A rover's wheel bogie is a fork that straddles a bearing block, and four of these parts a year connect its plates to the bearings. From the block's middle plane, the bearings' inner rings (12 mm bore, 18 mm outside) end at ±14 mm, and the fork's plates lie from 15 to 18.04 mm with a 16 mm hole. A 12 mm shaft runs through everything and clamps it with about 6 kN between a head and a washer. The part must go in after the fork has been slid over the block, centre the plate on the shaft, and pass the clamping force to the inner ring only. When both wheels land, they push with 520 N, 70 mm to one side of the block, which loads one plate's hole with up to 1.4 kN.

Loose washers in a 1 mm gap would be hard to hold while the fork slides on. A flanged collar that enters from outside through the plate's own hole avoids them.

Its nose is 4.04 mm long: the plate's 3.04 mm and the 1 mm gap. It thus reaches the bearing's inner ring just as the flange meets the plate. At 15.98 mm outside it slides into the 16 mm hole, and it stays within the 18 mm of the inner ring, so nothing rubs on the outer one.

The flange, 24 mm across and 2 mm thick, gives the plate a seat and the shaft's head a face to bear on.

At its chamfered end the nose has about 61 mm², so 6 kN makes 98 MPa. The plate's hole sees 1,400 / (16 × 3.04) = 29 MPa. Aluminium is enough for both. It is turned from bar, with the bore reamed to 12 mm.

CAD program (OpenSCAD, mm):

```openscad
// Bogie ring.

$fn = 96;

PLATE = 3.04;
BEARING_7201 = [12, 32, 10];
SLIP = 0.02;  // off a shaft that slides through a bearing or a reamed hole
LEAD_IN = 0.5;
TUBE = 30;
KNUCKLE_WIDTH = 28;
BOGIE_COLLAR = [16, 24, 2];

// Goes in from outside through a fork's plate, once the fork is in place, and bears on what lies inside; its flange stands on z = 0.
module collar(bore, length, hole, flange, thick) {
    chamfer = 0.3;
    inner = bore / 2;
    outer = (hole - SLIP) / 2;
    rim = flange / 2;

    rotate_extrude()
        polygon([
            [inner, -length + chamfer],
            [inner + chamfer, -length],
            [outer - chamfer, -length],
            [outer, -length + chamfer],
            [outer, 0],
            [rim, 0],
            [rim, thick - LEAD_IN],
            [rim - LEAD_IN, thick],
            [inner + chamfer, thick],
            [inner, thick - chamfer]
        ]);
}

collar(BEARING_7201[0], PLATE + (TUBE - KNUCKLE_WIDTH) / 2, BOGIE_COLLAR[0], BOGIE_COLLAR[1], BOGIE_COLLAR[2]);
```
